Behind the piston of a small air gripper is a spring room that has to breathe, through a port that would otherwise let chips fall in. We need the piece that fills this port, 1,000 a year.

- Port: M5 x 0.8, tapped 6.2 mm deep, with a 90 degree countersink 6 mm wide. A 1.4 mm hole leads on to the spring room.
- The 16 mm piston moves up to 2.8 mm each way at about 50 mm/s, 180 cycles a minute, and must not feel back pressure.
- Nothing may stand proud of the housing.
- It goes in with a screwdriver.

The piston moves 201 × 50 = 10,050 mm³ of air a second. Through a 0.8 mm hole, 0.50 mm², that is some 20 m/s. It takes less than 1 kPa, or 0.2 N on the piston, and the hole is small enough to stop most chips.

The plug is a headless M5 screw, so it can sit flush. At 5.5 mm long it stays 0.7 mm short of the end of the thread. So it tightens against nothing, and medium thread locker on its thread, kept clear of the hole, holds it flush. It is turned, threaded and drilled from C360 brass bar, then slotted and nickel plated. The slot is 1 mm wide and 0.6 deep, and both ends have a 0.3 mm chamfer to start the thread.

CAD program (CadQuery, mm):

```python
"""Exhaust plug."""

import cadquery as cq

M5 = 5
EDGE = 0.3
VENT_SINK = 6
PLUG_L, BREATHER_D = 5.5, 0.8
PLUG_SLOT = (1, 0.6)
BASE = (True, True, False)


slot = cq.Workplane("XY").box(VENT_SINK, *PLUG_SLOT, centered=BASE)

plug = (
    cq.Workplane("XY")
    .circle(M5 / 2)
    .extrude(PLUG_L)
    .edges("%CIRCLE")
    .chamfer(EDGE)
    .faces(">Z")
    .workplane(origin=(0, 0, PLUG_L))
    .hole(BREATHER_D)
    .cut(slot)
)

result = plug
```
